- Joins an air valve to a quarter-turn actuator; 2,000 a year.
- Datum: the valve's middle; x along the valve, z up; mm.
- Actuator face: M5 threads at x -24 and 0, z ±16; ports at x -24 and 0, z 0, each with an O-ring 16.3 x 1.78. A coding screw stands out at (-24, -16).
- Valve body: flat up to x ±30, with end covers beyond that may stand slightly proud. Outlets of 6 mm at x ±10, z 0; a refill hole of 6 mm at (15.3, 14.5). Its M5 x 25 screws arrive at (-12, 16) and (12, -16) and reach 6.5 past its face.
- The refill hole must connect to the left outlet.
- A stopper, 6.8 in diameter, stands 6.8 out of the refill hole or the left outlet. With the valve upside down it must prevent seating.
- 10 bar; outlet passages at least a 5 mm bore by area. Outdoors.

The plate shifts two outlets to ports that lie elsewhere and connects a third hole, all within 10 of thickness. Flat 6061 bar, 70 x 40, is machined from both faces and one end, then anodised.

Round pockets on the valve side overlap 8 mm ports drilled from the back, so no slanted holes are needed. The left pocket is 20 wide and shares about 27 mm² with its port. The right port is drilled at x 3.5, toward its pocket but still inside its O-ring.

One 3.9 drilling from the end links the refill pocket to the left one; a pressed ball closes it.

Pocket depth does the coding. The left and refill pockets are 7 deep and accept the 6.8 stopper. The right is 5.5, so an upside-down valve stands off; the other position meets plain face.

The valve side is cut back 0.8 beyond x ±29, so the plate seats on the body and never on the covers. Actuator screw heads sink into 5.5 recesses.

The part in CadQuery (millimetres):

```python
"""Intermediate plate."""

from math import radians, tan
import cadquery as cq

DRILL_POINT = 140
BALL_GRIP = 0.1  # a plugged drilling is so much smaller than its ball
M5 = (5, 0.8)
CLEAR = {M5: 5.5}
PORT_RING = (16.3, 1.78)
WELL_RING = (11, 1)
POCKET_RING = (20.35, 1.78)
BODY_L = 60
BODY_W = 24
END_X, FACE_Y = BODY_L / 2, BODY_W / 2
NAMUR_X, NAMUR_Z = 24, 32  # VDI/VDE 3845: M5 on 24 x 32, ports 24 apart
MOUNTS = [(-NAMUR_X / 2, NAMUR_Z / 2), (NAMUR_X / 2, -NAMUR_Z / 2)]
RECESS_DEPTH = 5.5
RISER_BALL = 4
PLATE_L, PLATE_H, PLATE_T = 70, 40, 10
BACK_Y = FACE_Y + PLATE_T
RELIEF_X, RELIEF_DEPTH = END_X - 1, 0.8  # the plate's ends clear the covers, so that it seats on the body alone
PLATE_SCREWS, PLATE_RECESS_W = [(0, NAMUR_Z / 2), (0, -NAMUR_Z / 2)], 9.5
WELL_DEPTH, SHALLOW_WELL = 7, 5.5  # the stopper doesn't fit the shallow one, so the valve can't go on upside down
WELLS = [(-14.5, 0, 20, WELL_DEPTH, POCKET_RING), (7.8, 0, 11, SHALLOW_WELL, WELL_RING), (15.5, 12.9, 11, WELL_DEPTH, WELL_RING)]
DUCT_Y, DUCT_Z, DUCT_L = 16.7, 8.4, 45.5  # from the refill pocket to the left one, closed by a ball
PORT_XS, PORT_D, PORT_DEPTH = (-NAMUR_X, 3.5), 8, 7
STUD_AT, STUD_D, STUD_DEPTH = (-NAMUR_X, -NAMUR_Z / 2), 5.3, 4


def ring_seat(ring):
    """The recess of an O-ring between two faces, which grips it a little."""
    return round(ring[0] + 2 * ring[1] - 0.2, 1)


def ring_depth(ring):
    """The depth of that recess: a quarter of the cord is squeezed."""
    return round(15 * ring[1]) / 20


def valve_side():
    return cq.Workplane("XZ", origin=(0, FACE_Y, 0))


def actuator_side():
    return cq.Workplane("XZ", origin=(0, BACK_Y, 0))


plate = cq.Workplane("XY", origin=(0, FACE_Y + PLATE_T / 2, 0)).box(PLATE_L, PLATE_T, PLATE_H)

# Valve side
plate = plate.cut(
    valve_side()
    .pushPoints([(side * PLATE_L / 2, 0) for side in (1, -1)])
    .rect(PLATE_L - 2 * RELIEF_X, PLATE_H)
    .extrude(-RELIEF_DEPTH)
)
for x, z, d, depth, ring in WELLS:
    plate = plate.cut(valve_side().center(x, z).circle(d / 2).extrude(-depth))
    plate = plate.cut(valve_side().center(x, z).circle(ring_seat(ring) / 2).extrude(-ring_depth(ring)))

duct_r = (RISER_BALL - BALL_GRIP) / 2
duct_point = duct_r / tan(radians(DRILL_POINT / 2))
duct = (
    cq.Workplane("XY", origin=(PLATE_L / 2, DUCT_Y, DUCT_Z))
    .polyline([(0, 0), (0, duct_r), (-DUCT_L, duct_r), (-DUCT_L - duct_point, 0)])
    .close()
    .revolve(360, (0, 0, 0), (1, 0, 0))
)
plate = plate.cut(duct)

plate = plate.cut(valve_side().pushPoints(MOUNTS).circle(M5[0] / 2).extrude(-PLATE_T))

# Recesses for screw heads, open to the nearer edge
plate = plate.cut(
    valve_side()
    .pushPoints([(x, z + (PLATE_RECESS_W if z > 0 else -PLATE_RECESS_W)) for x, z in PLATE_SCREWS])
    .slot2D(3 * PLATE_RECESS_W, PLATE_RECESS_W, 90)
    .extrude(-RECESS_DEPTH)
)
plate = plate.cut(valve_side().pushPoints(PLATE_SCREWS).circle(CLEAR[M5] / 2).extrude(-PLATE_T))

# Actuator side, to VDI/VDE 3845
for ring_x, x in zip((-NAMUR_X, 0), PORT_XS):
    plate = plate.cut(actuator_side().center(ring_x, 0).circle(ring_seat(PORT_RING) / 2).extrude(ring_depth(PORT_RING)))
    plate = plate.cut(actuator_side().center(x, 0).circle(PORT_D / 2).extrude(PORT_DEPTH))
plate = plate.cut(actuator_side().center(*STUD_AT).circle(STUD_D / 2).extrude(STUD_DEPTH))

result = plate
```
